Under a robot's hollow base lies a loop of cables that shifts a little whenever the waist turns. Design the floor that keeps it off the pedestal.

The base has a round recess in its underside, Ø302 and 6 deep from the standing face, round an opening of Ø280. Six M4 threads, 8 deep, lie on Ø290, the first straight ahead. A channel 150 wide and 4 deep crosses the underside from left to right through the middle, and is open at both sides of the base. Nothing may reach below the standing face, because the base is bolted to a flat steel top.

The loop's weight is all the plate carries. Condensation or spilt coolant that gets into the base must be able to run out. We build 300 robots a year.

What decides this plate is height: plate and screw heads share 6 mm. I use 2 mm DC01 sheet. Its underside is then 4 mm above the pedestal, and M4 button heads of 2.2 mm stay 1.8 mm clear.

The disc is Ø300, with 1 mm of play all round in the recess, and rests on a ring 10 mm wide outside the opening. The six 4.5 mm holes on Ø290 leave 2.75 mm to the edge. That is narrow, but the screws only hold up a plate of about 1.1 kg and the cables.

Four holes of 8 mm on Ø250 let liquid out into the gap under the plate, and it leaves the base by the channel. They lie near the rim, outside most of the loop.

Steel suits a surface that cables rub on, and the powder coating protects it in the damp gap. The disc and all its holes are cut in one laser program.

The model, in build123d:

```python
"""Bottom plate. z = 0 is its underside, 4 above the base's standing face; +x points straight ahead."""

import math
from functools import cache
from build123d import *

CLEAR = {3: 3.4, 4: 4.5, 5: 5.5, 6: 6.6, 8: 9, 10: 11}


def polar(r, degrees, centre=(0, 0)):
    return centre[0] + r * math.cos(math.radians(degrees)), centre[1] + r * math.sin(math.radians(degrees))


def circle_of(count, d, first=0, centre=(0, 0)):
    return [polar(d / 2, first + 360 * k / count, centre) for k in range(count)]


BOTTOM_D = 300
BOTTOM_SCREWS = circle_of(6, 290)
BOTTOM_DRAINS = (circle_of(4, 250, 45), 8)
LID_T = 2


@cache
def make_bottom_plate():
    with BuildPart() as sheet:
        with BuildSketch():
            Circle(BOTTOM_D / 2)
            for places, d in ((BOTTOM_SCREWS, CLEAR[4]), BOTTOM_DRAINS):
                with Locations(*places):
                    Circle(d / 2, mode=Mode.SUBTRACT)
        extrude(amount=LID_T)
    return sheet.part


result = make_bottom_plate()
```
